Design the planet gear for the slow stage of a wheel drive.

- It meshes with a 24-tooth sun and a fixed 72-tooth ring, both module 1.25, 20°, toothed over 25 mm. Its centre is 30 mm from theirs.
- It turns on two needle bearings pressed in side by side, each 18 mm outside and 12 long, on a 12 mm pin.
- It works in a window 27 mm long and 37 wide, its corners rounded to a radius of 4.5, with a steel washer, 22 mm across and 1 thick, at each end.
- Gear and washers are pushed into the window sideways, before the pin, so the washers must not fall out of line.
- Each mesh carries 1,250 N at peak, and the load reverses. Backlash per mesh is 0.1 mm, shared by both gears.
- Grease lubricated. Three in each drive, 1,200 a year.

Sun, ring and centre distance leave one answer, 24 teeth. Each is thinned by 0.05, its half of the backlash.

Every tooth is loaded on both flanks in turn, so the gear is 16MnCr5, turned, hobbed and case hardened. Bending is 1,250 / (25 × 1.25 × 0.34) = 118 MPa. The tips are only 0.84 wide, so the case is kept to 0.3 and leaves them a tough core. The flanks stay as hobbed.

The washers decide the ends. Each face has a recess 22.6 mm across and 0.5 deep, where grease holds the washer while gear and washers slide in together. The recess floors are 24.8 apart: with two washers that makes 26.8 in a 27 mm window, or 0.2 of end play. The toothed rim is 25.8 long and stays at least 0.5 off each window wall. In the window's rounded corners only 0.13 is left, and that thanks to the 0.5 chamfers on the tooth ends: sharp ends would foul by 0.09.

The bore is ground to 17.98 after hardening, a light press for the needle cups. It leaves 4.4 mm of steel under the tooth roots.

The model, in CadQuery:

```python
"""Output planet."""

import math
import cadquery as cq

EDGE = 0.5
LIGHT_PRESS = 0.02
MODULE = 1.25
SUN_TEETH = 24
PLANET_TEETH = 24
PRESSURE_ANGLE = 20
BACKLASH = 0.05
GEAR_TIP_R = MODULE * (SUN_TEETH / 2 + 1)
NEEDLE_OD = 18
WASHER_T = 1
END_PLAY = 0.2
WASHER_RECESS_R, WASHER_RECESS = 11.3, 0.5  # each face of a planet carries its washer into the window
OUTPUT_WINDOW_L = 27
OUTPUT_TEETH_L = OUTPUT_WINDOW_L - 2 * WASHER_T


def seat(outside, grip):
    return (outside - grip) / 2


NEEDLE_SEAT_R = seat(NEEDLE_OD, LIGHT_PRESS)


def planet_blank(length):
    """A planet's blank that runs with end play between two washers this far apart; its front recess's floor lies on z = 0."""
    floor = length - END_PLAY
    front, back = -WASHER_RECESS, floor + WASHER_RECESS
    lead = 0.3
    return (
        cq.Workplane("XZ")
        .polyline([
            (WASHER_RECESS_R, front),
            (GEAR_TIP_R - EDGE, front),
            (GEAR_TIP_R, front + EDGE),
            (GEAR_TIP_R, back - EDGE),
            (GEAR_TIP_R - EDGE, back),
            (WASHER_RECESS_R, back),
            (WASHER_RECESS_R, floor),
            (NEEDLE_SEAT_R + lead, floor),
            (NEEDLE_SEAT_R, floor - lead),
            (NEEDLE_SEAT_R, lead),
            (NEEDLE_SEAT_R + lead, 0),
            (WASHER_RECESS_R, 0),
        ])
        .close()
        .revolve(360, (0, 0), (0, 1))
    )


def tooth_outline(module, teeth, addendum, dedendum, thinning, station):
    """Involute teeth, the first centred on +x; thinning is taken off each at the pitch circle."""
    pitch_r, angle = module * teeth / 2, math.radians(PRESSURE_ANGLE)
    base_r, tip_r, root_r = pitch_r * math.cos(angle), pitch_r + addendum * module, pitch_r - dedendum * module
    involute = lambda a: math.tan(a) - a
    half = lambda r: (math.pi * module / 2 - thinning) / (2 * pitch_r) + involute(angle) - involute(math.acos(min(base_r / r, 1)))
    polar = lambda r, a: (r * math.cos(a), r * math.sin(a))
    radii = [root_r + (tip_r - root_r) * k / 5 for k in range(6)]
    step = 2 * math.pi / teeth
    outline = cq.Workplane("XY", origin=(0, 0, station)).moveTo(*polar(root_r, -half(root_r)))
    for middle in (k * step for k in range(teeth)):
        outline = (
            outline
            .spline([polar(r, middle - half(r)) for r in radii[1:]], includeCurrent=True)
            .threePointArc(polar(tip_r, middle), polar(tip_r, middle + half(tip_r)))
            .spline([polar(r, middle + half(r)) for r in radii[-2::-1]], includeCurrent=True)
            .threePointArc(polar(root_r, middle + step / 2), polar(root_r, middle + step - half(root_r)))
        )
    return outline.wire()


length = OUTPUT_TEETH_L

teeth = tooth_outline(MODULE, PLANET_TEETH, 1.1, 1.25, BACKLASH, -WASHER_RECESS).extrude(length + 2 * WASHER_RECESS)

result = planet_blank(length).intersect(teeth, clean=True)
```
